Design the post that holds up a service robot's head and hides its leads. Heights are from the steel yoke plate that it stands on; the post's axis is the datum in plan.

- The head hangs on a flat steel leaf against the post's front, 15 mm ahead of the axis. M4 screws enter from the front at heights 220 and 266.
- The head's top sheet crosses at height 281; keep below it.
- A hand presses on the head with 100 N, 4 mm ahead of the axis.
- Two 4 mm leads enter from the rear at height 52, with their plugs still off, and leave at the top.
- A neck cover surrounds the post up to height 204: 43 mm inside radius, centred 18 mm behind the axis.
- Indoors; 600 a year.

The load is small: 100 N only 4 mm off the axis. What settles the section is the flat front face for the head, and room for leads beside the screws. A square steel tube of 30 × 30 × 2 mm gives both. Its front corners stay about 8 mm inside the neck cover.

The wall is too thin for a useful M4 thread, so the two front holes are 6 mm, for blind rivet nuts. These reach 8 mm into the 26 mm bore and leave 18 mm for the two leads.

The tube is 275 mm long, which leaves 6 mm under the head's top sheet, so that the bend there can't foul it. A 20 mm hole at the rear, 52 mm up, takes the leads in.

It is sawn square, drilled, welded to the yoke and powder coated with it. No tool is needed.

CAD program (build123d, mm):

```python
"""Neck tube."""

from build123d import *

RIVET_NUT = (6, 10)  # M4: hole, length
SHOULDER = (64, 1123)
TUBE = 30
TUBE_WALL = 2
BLOCK_T = 6
YOKE_Z = SHOULDER[1] + TUBE / 2
HEAD_Z = 1425
BRACKET_T = 3
HEAD_SCREWS = (1364, 1410)
X, Y, Z = Vector(1, 0, 0), Vector(0, 1, 0), Vector(0, 0, 1)


def facing(at, way):
    """A plane through at that looks along way."""
    way = Vector(way)
    return Plane(at, x_dir=X if abs(way.X) < 1e-9 else Z.cross(way), z_dir=way)


def pin(at, way, d, length, behind=0.0):
    return Solid.make_cylinder(d / 2, length + behind, facing(at, way).offset(-behind))


def square_tube(side, length):
    with BuildPart() as tube:
        with BuildSketch():
            RectangleRounded(side, side, 2 * TUBE_WALL)
            RectangleRounded(side - 2 * TUBE_WALL, side - 2 * TUBE_WALL, TUBE_WALL, mode=Mode.SUBTRACT)
        extrude(amount=length)
    return tube.part


NECK_Z, NECK_PORT = YOKE_Z + BLOCK_T, 52

with BuildPart() as tube:
    add(square_tube(TUBE, HEAD_Z - 2 * BRACKET_T - NECK_Z))
    add([pin((0, -TUBE / 2, z - NECK_Z), Y, RIVET_NUT[0], TUBE_WALL) for z in HEAD_SCREWS] + [pin((0, TUBE / 2, NECK_PORT), -Y, 20, TUBE_WALL)], mode=Mode.SUBTRACT)

result = tube.part
```
